Two rope sheaves at a hoisting arm's elbow each need an axle standing on one side of a swinging plate; with two per machine that makes 400 a year. The plate is 20 mm thick with a 20.00 mm hole, and from its upper face the rope must run at 15.5 mm. Each sheave is 21 mm wide and turns on two ball bearings, 20 × 37 × 9, whose inner rings measure 25.6 mm outside; it has to come off for service without disturbing the axle. When the arm is fully folded, the rope presses on the sheave with 2.9 kN, in a dry but dusty shop.

The axle is a cantilever, so its root decides the size. At the plate's face 2.9 kN × 15.5 mm = 45 N m gives 57 MPa in a 20 mm section. C45 carries that well without hardening.

The lower end, ground to 20.03 mm, is pressed into the plate and stops 1 mm short of its far side. A collar 5 mm high brings the middle of the 21 mm sheave to 15.5 mm. It is 25 mm across, so it touches only the bearing's inner ring.

Above it the journal is ground to 19.97 mm, and the bearings slide on and off by hand. A groove of 19 mm for a standard 20 mm circlip starts 0.3 mm above the upper bearing, so the clip goes in without force.

The pin is turned from bar in two chuckings, with 0.5 mm lead-ins at both ends, and blackened.

The part in build123d (millimetres):

```python
"""Sheave pin."""

from build123d import *

SLAB = 20
LEAD_IN = 0.5
TIGHT = 0.03
CIRCLIP_T = 1.2  # ring thickness
CIRCLIP_GROOVE = 19  # groove diameter
JOURNAL_D = 19.97
SHEAVE_BALL = (20, 37, 9, 25.6)
LIP = 3
SHEAVE_W = 2 * SHEAVE_BALL[2] + LIP
PIN_COLLAR = (25, 5)
CLIP_PLAY = 0.3
PIN_END = 3.5


def disc(d, z0, z1, mode=Mode.ADD):
    with Locations((0, 0, (z0 + z1) / 2)):
        Cylinder(d / 2, abs(z1 - z0), mode=mode)


def ease(piece, size, *rims):
    """Lead-in chamfers on round rims, each given by diameter and height."""
    chamfer([e for e in piece.edges().filter_by(GeomType.CIRCLE) for d, z in rims if abs(2 * e.radius - d) < 1e-3 and (e.arc_center - Vector(0, 0, z)).length < 1e-3], size)


def circlip_end(z):
    """The end of a 20 mm pin, grooved for DIN 471 from z up."""
    disc(CIRCLIP_GROOVE, z, z + PIN_END)
    disc(JOURNAL_D, z + CIRCLIP_T + 0.1, z + PIN_END)


SHEAVE_CLIP_Z = PIN_COLLAR[1] + SHEAVE_W + CLIP_PLAY

seat, end = SHEAVE_BALL[0] + TIGHT, 1 - SLAB
with BuildPart() as pin:
    disc(seat, end, 0)
    disc(PIN_COLLAR[0], 0, PIN_COLLAR[1])
    disc(JOURNAL_D, PIN_COLLAR[1], SHEAVE_CLIP_Z)
    circlip_end(SHEAVE_CLIP_Z)
    ease(pin, LEAD_IN, (seat, end), (JOURNAL_D, SHEAVE_CLIP_Z + PIN_END))

result = pin.part
```
